- Design the outer segment of a robot thumb, the part that presses on what the hand holds.
- Datum: its joint axis; y outward, z to the gripping side, x across.
- Joint: a 3 mm pin in a fork with an 8.5 mm gap; about 67° of travel. The fork is 12 mm wide outside, and its ends are rounded at 4.2 mm about the axis.
- Drive link: 1 mm thick at x -2.1, with a 4.4 mm eye on a 2 mm pin at y 2.9, z 4.1.
- Return spring: 3.9 mm across at x 0.6, hooked on a 1.5 mm pin at y -3.8, z -3.2.
- The end wears a round-ended rubber thimble: 10 mm bore, 13 mm outside, 12 mm long. Its tip lies at y 62, z 2 and points 9° toward the back.
- A rubber pad, 12 x 7 x 1 mm with round ends, faces the grip.
- Load: 4.2 N on the gripping side at y 30.
- Keep it light, since the spring has to lift it. Ten a year.

Low weight decides the construction: a hollow shell in printed PA12. The wall is 1.5 mm, and 2.4 mm on the gripping side, where the pad's pocket is sunk about 0.8 mm at its middle. That leaves the pad about 0.2 mm proud there, and up to 0.8 mm at its edge, where the skin curves away, so rubber touches first. The 9 mm next to the joint are solid, and root the tongue.

A closed shell would trap powder. One 4 mm hole opens under the pad and a 5 mm passage leads into the nose and out through a 4 mm hole in its side; the glued rubber hides both ways out.

The nose is 9.9 mm in diameter, which leaves 0.05 mm for glue all round in the thimble. On the gripping side and at the flanks the skin runs flush into the thimble's 13 mm, so there is no step to catch on an object. At the back it stands up to 0.6 mm proud of the rubber; file that edge down before the thimble is glued on.

At the joint an 8 mm tongue carries all three pins. Its hole for the joint pin is 3.07 mm and runs free; the link's and spring's pins are held tight. Printing alone can't hold such fits, and the program draws the holes almost finished. In the printer's file they must be 0.5 mm under size, to be drilled and reamed to 3.07, 1.98 and 1.48 mm. A 1.4 mm slot takes the link. The load makes 4.2 x 30 = 126 N mm about the joint, which the link's pin carries. A window lightens the heel behind it.

CAD program (build123d, mm):

```python
"""Thumb tip."""

import math
from bisect import bisect
from itertools import accumulate
from build123d import *

PLAY = 0.25
PRESS = 0.02
RUN = 0.07
LEAD_IN = 0.3
SKIM = 0.01  # the pin holes are drawn this much under their reamed size
TONGUE_W = 8
HUB_R = 3.7
PIVOT_D, LINK_PIN_D, SPRING_PIN_D = 3, 2, 1.5
CRANK_R = 5
CRANK_ANGLE = 55
SPRING_ANGLE = -140
LINK_T = 1
LINK_X = -2.1
LINK_SLOT = (LINK_X - LINK_T / 2 - 0.2, LINK_X + LINK_T / 2 + 0.2)
SPRING_D = 3.9
SPRING_X = 0.6
SPRING_ROOM = (LINK_SLOT[1], SPRING_X + SPRING_D / 2 + PLAY)
TIP_START = 5.5
TIP_WALL, PAD_WALL, POWDER_HOLE = 1.5, 2.4, 4  # the end segments are hollow, and are emptied through holes under pad and thimble
PAD_L, PAD_W, PAD_T, PAD_SINK = 12, 7, 1, 0.7  # rubber pads
THIMBLE_D = 13
THIMBLE_T = 1.5
THUMB_THIMBLE_L = 12
GLUE = 0.05
THUMB_ROWS = [(6, 8, -18, 0), (15, 9, -20, -1), (26, 9, -18, -1), (35, 9, -16, 1), (43, 8.5, -15, 1.5)]
THUMB_LEAN, THUMB_END, THUMB_END_BEND = 15, (60.5, -14), -24  # the end segment's lean; where its tip lies, and how that turns back
THUMB_PAD = (33, 0.5, 11)  # along, height and slope
LOW = (Align.CENTER, Align.CENTER, Align.MIN)
ALONG_X, ALONG_Y = Rot(0, 90, 0), Rot(-90, 0, 0)  # turn z to +x, to +y
LENGTHWISE = Plane((0, 0, 0), (0, 1, 0), (0, 0, 1))


def polar(r, angle):
    return r * math.cos(math.radians(angle)), r * math.sin(math.radians(angle))


CRANK_PIN = polar(CRANK_R, CRANK_ANGLE)
SPRING_PIN = polar(CRANK_R, SPRING_ANGLE)


def section(x, half, z0, z1, n):
    """The outline across X at x. n: 2 an ellipse, 4 nearly square."""
    mid, edges = (z0 + z1) / 2, []
    for high in (z1 - mid, z0 - mid):
        turns = [k * math.pi / 400 for k in range(401)]
        fine = [Vector(x, half * math.copysign(abs(math.cos(t)) ** (2 / n), math.cos(t)), mid + high * (math.sin(t) ** (2 / n) if 0 < k < 400 else 0)) for k, t in enumerate(turns)]
        run = [0, *accumulate((b - a).length for a, b in zip(fine, fine[1:]))]
        spots = [(bisect(run, s := run[-1] * k / 12) - 1, s) for k in range(1, 12)]
        points = [fine[0], *(fine[i] + (fine[i + 1] - fine[i]) * ((s - run[i]) / (run[i + 1] - run[i])) for i, s in spots), fine[-1]]
        ways = [Vector(0, 0, way * high).normalized() * (run[-1] / 12) for way in (1, -1)]
        edges.append(Edge.make_spline(points, ways, parameters=list(range(13)), scale=False))
    return Wire(edges)


def even(rows, count=26):
    """Rows at even steps, on curves that pass through the given ones and never overshoot them."""
    steps = [math.hypot(b[0] - a[0], max(abs(v - u) for u, v in zip(a[1:4], b[1:4]))) for a, b in zip(rows, rows[1:])]
    rates = [[(v - u) / h for u, v in zip(a, b)] for a, b, h in zip(rows, rows[1:], steps)]
    slopes = [rates[0], *([2 * p * q / (p + q) if p * q > 0 else 0 for p, q in zip(a, b)] for a, b in zip(rates, rates[1:])), rates[-1]]
    out = []
    for i in range(count):
        s, k = i * sum(steps) / (count - 1), 0
        while k < len(steps) - 1 and s > steps[k]:
            s, k = s - steps[k], k + 1
        t, h = s / steps[k], steps[k]
        out.append([(1 + 2 * t) * (1 - t) ** 2 * a + t * (1 - t) ** 2 * h * p + t * t * (3 - 2 * t) * b + t * t * (t - 1) * h * q for a, b, p, q in zip(rows[k], rows[k + 1], slopes[k], slopes[k + 1])])
    return out


def body(rows, at=LENGTHWISE, count=26):
    """A smooth solid through rows (along, half width, z0, z1, fullness)."""
    return Solid.make_loft([at * section(*row) for row in even(rows, count)])


def round_row(seam, x):
    """The row at x of a round body as thick as the thimble, along the axis of its seam."""
    axis = Plane(seam).z_dir
    mid, high = seam.position.Z + (x - seam.position.Y) * axis.Z / axis.Y, THIMBLE_D / 2 / axis.Y
    return x, THIMBLE_D / 2, mid - high, mid + high, 2


def shell(rows, seam, lean=Location()):
    """An end segment's skin through rows to its thimble's seam, and the hollow in it."""
    inside = lambda x, half, z0, z1, n: (x, half - TIP_WALL, z0 + TIP_WALL, z1 - PAD_WALL, n)
    rows, at, end = [*rows, round_row(seam, seam.position.Y + THIMBLE_D / 3)], Plane(lean * LENGTHWISE.location), Plane(lean * seam)
    return body(rows, at).split(end, Keep.BOTTOM), body([inside(*row) for row in rows[1:]], at, 16).split(end.offset(-TIP_WALL), Keep.BOTTOM)


def block(x, y, z, mode=Mode.ADD):
    """A box between three pairs of bounds."""
    with Locations((sum(x) / 2, sum(y) / 2, sum(z) / 2)):
        Box(abs(x[1] - x[0]), abs(y[1] - y[0]), abs(z[1] - z[0]), mode=mode)


def bore(place, d, depth, lead_in=0.0):
    """A hole from place along its +z, with a chamfer at its mouth."""
    with Locations(place):
        Cylinder(d / 2, depth, align=LOW, mode=Mode.SUBTRACT)
        if lead_in:
            Cone(d / 2 + lead_in, d / 2, lead_in, align=LOW, mode=Mode.SUBTRACT)


def pin_hole(at, d, width):
    """A hole across a digit at (y, z), entered from the -x side."""
    bore(Pos(-width / 2, *at) * ALONG_X, d - SKIM, width, LEAD_IN)


def round_end(d, length):
    """Half the section of a rod along z with a ball end."""
    with BuildSketch(Plane.XZ) as profile:
        with BuildLine():
            Polyline((0, length), (0, 0), (d / 2, 0), (d / 2, length - d / 2))
            TangentArc((d / 2, length - d / 2), (0, length), tangent=(0, 1))
        make_face()
    return profile.sketch


def outline(points, plane=Plane.YZ, radius=0.0):
    with BuildSketch(plane) as profile:
        with BuildLine():
            FilletPolyline(*points, radius=radius, close=True) if radius else Polyline(*points, close=True)
        make_face()
    return profile.sketch


def wrapped(discs, plane=Plane.YZ):
    """The outline of a band drawn round discs (y, z, radius), listed anticlockwise."""
    normals = []
    for (y0, z0, r0), (y1, z1, r1) in zip(discs, discs[1:] + discs[:1]):
        normals.append(math.degrees(math.atan2(z1 - z0, y1 - y0) - math.acos((r0 - r1) / math.hypot(y1 - y0, z1 - z0))))
    rim = lambda disc, angle: Vector(disc[:2]) + Vector(polar(disc[2], angle))
    with BuildSketch(plane) as profile:
        with BuildLine():
            for k, disc in enumerate(discs):
                before, after = normals[k - 1], normals[k]
                ThreePointArc(rim(disc, before), rim(disc, before + (after - before) % 360 / 2), rim(disc, after))
                Line(rim(disc, after), rim(discs[(k + 1) % len(discs)], after))
        make_face()
    return profile.sketch


def across(sketch, x0, x1, mode=Mode.ADD):
    """Extrudes a side outline from x0 to x1."""
    extrude(Pos(x0, 0, 0) * sketch, amount=x1 - x0, dir=(1, 0, 0), mode=mode)


def end_segment(skin, hollow, pad, seam, thimble_l, heel, window=None):
    """A sculpted end segment with its tongue, the link's crank, the spring's lug and the thimble's nose. heel: the discs that its back is drawn round."""
    with BuildPart() as nose:
        revolve(round_end(THIMBLE_D - 2 * (THIMBLE_T + GLUE), thimble_l - THIMBLE_T - GLUE), Axis.Z)
    with BuildPart() as segment:
        add([skin, seam * nose.part])
        across(wrapped([(*SPRING_PIN, 1.9), *heel, (*CRANK_PIN, 2.3), (0, 0, HUB_R)]), -TONGUE_W / 2, TONGUE_W / 2)
        block(LINK_SLOT, (-8, TIP_START - 0.1), (0, 9), Mode.SUBTRACT)
        block(SPRING_ROOM, (-8, 0), (-6.5, 9), Mode.SUBTRACT)
        if window:
            across(outline(window, radius=1), -TONGUE_W / 2, TONGUE_W / 2, Mode.SUBTRACT)
        pin_hole((0, 0), PIVOT_D + RUN, TONGUE_W)
        pin_hole(CRANK_PIN, LINK_PIN_D - PRESS, TONGUE_W)
        pin_hole(SPRING_PIN, SPRING_PIN_D - PRESS, TONGUE_W)
        add(hollow, mode=Mode.SUBTRACT)
        with BuildSketch(Plane(pad)):
            SlotOverall(PAD_L + 0.4, PAD_W + 0.4, rotation=90)
        extrude(amount=2 * PAD_T, mode=Mode.SUBTRACT)
        bore(pad * Rot(180, 0, 0), POWDER_HOLE, 2 * PAD_WALL)
        bore(seam * Pos(0, 0, -2 * TIP_WALL), POWDER_HOLE + 1, 2 * TIP_WALL + POWDER_HOLE + 2)  # the powder's way out through the back of the nose
        bore(seam * Pos(0, 0, POWDER_HOLE / 2 + 1) * ALONG_Y, POWDER_HOLE, THIMBLE_D / 2)
    return segment.part


def pad_seat(y, z, slope):
    """The floor of a pad's pocket, under this point of the skin."""
    return Pos(0, y, z) * Rot(slope, 0, 0) * Pos(0, 0, -PAD_SINK)


LEAN = Rot(THUMB_LEAN, 0, 0)
THUMB_SEAM = Pos(0, *THUMB_END) * Rot(THUMB_END_BEND, 0, 0) * ALONG_Y * Pos(0, 0, -THUMB_THIMBLE_L)

rows = [*((*row, 2.4) for row in THUMB_ROWS), round_row(THUMB_SEAM, THUMB_SEAM.position.Y)]

result = end_segment(*shell(rows, THUMB_SEAM, LEAN), LEAN * pad_seat(*THUMB_PAD), LEAN * THUMB_SEAM, THUMB_THIMBLE_L,
                   [(-1, -11, 1.2), (11.5, -15.5, 1), (9, -1, 1.5)], [(1, -9), (6, -10), (6, -6.5), (1, -5.5)])
```
